- Turns with a plain 30 mm shaft (h6 to h8) and carries it on balls. It must lock to the shaft near its front end, without a key, against 0.5 kN of thrust.
- Datum: the ball plane. ISO 9628 fixes the width at 38.1 mm, with the rear end at 15.9 mm.
- Nine 9.525 mm balls run on a 46 mm pitch circle with 0.02 mm total radial play.
- A rubber lip with a 40.1 mm free bore rubs 7.35 mm out on each side and needs 0.2 mm of stretch a side.
- A flinger grips the ring from 10 to 11.2 mm out on each side; its bore is 40.4 ±0.05 mm.
- The finished bearing enters its housing turned edgewise, through a 60.5 mm round mouth.
- Loads: 10 kN standing, 2 kN running, up to 3,000 r/min.

The lip's stretch sets the ground land at 40.5 mm, and the flingers grip that size at both limits. With a 30 mm bore the wall is 5.25 mm.

The ring is 100Cr6, forged, turned and ground. The raceway, 4.95 mm in radius or 0.52 of the ball, leaves 3.2 mm of steel over the shaft.

For the lock I tap two M6 x 0.75 holes 120° apart, so that the screws push the shaft against the opposite side of the bore. A 5 mm screw just fits inside the wall. The holes lie 5 mm from the front end, and their nearest edge is 14.2 mm from the ball plane. Only the zone out to 11.2 mm is hardened, so the threads stay soft and tough.

The 1.2 mm rounded ends lead the lips and flingers on. They also bring the farthest corner to 29.6 mm from the centre, inside the mouth's 30.25 mm radius.

The part in OpenSCAD (millimetres):

```openscad
// Inner ring.

$fn = 192;

BORE = 30;
LAND_D = 40.5;
INNER_W = 38.1;
INNER_REAR = 15.9;
INNER_FRONT = INNER_W - INNER_REAR;
INNER_EDGE = 1.2;
BALL_D = 9.525;
PITCH_D = 46;
RACE_R = 4.95;
RADIAL_PLAY = 0.02;
RACE_SHIFT = RACE_R - BALL_D / 2 - RADIAL_PLAY / 4;
INNER_RACE = PITCH_D / 2 + RACE_SHIFT;
THREAD_D = 6;
SCREW_FROM_END = 5;
SCREW_ANGLE = 54;
SCREW_SPREAD = 120;
SCREW_Z = INNER_FRONT - SCREW_FROM_END;
SCREW_ANGLES = [SCREW_ANGLE, SCREW_ANGLE + SCREW_SPREAD];
eps = 0.5;

module ring_profile() {
    difference() {
        translate([BORE / 2, -INNER_REAR])
            offset(r = INNER_EDGE)
                offset(delta = -INNER_EDGE)
                    square([(LAND_D - BORE) / 2, INNER_W]);
        translate([INNER_RACE, 0])
            circle(r = RACE_R);
    }
}

module screw_hole() {
    translate([0, 0, SCREW_Z])
        rotate([0, 90, 0])
            cylinder(d = THREAD_D, h = LAND_D / 2 + eps);
}

difference() {
    rotate_extrude()
        ring_profile();
    for (angle = SCREW_ANGLES)
        rotate([0, 0, angle])
            screw_hole();
}
```
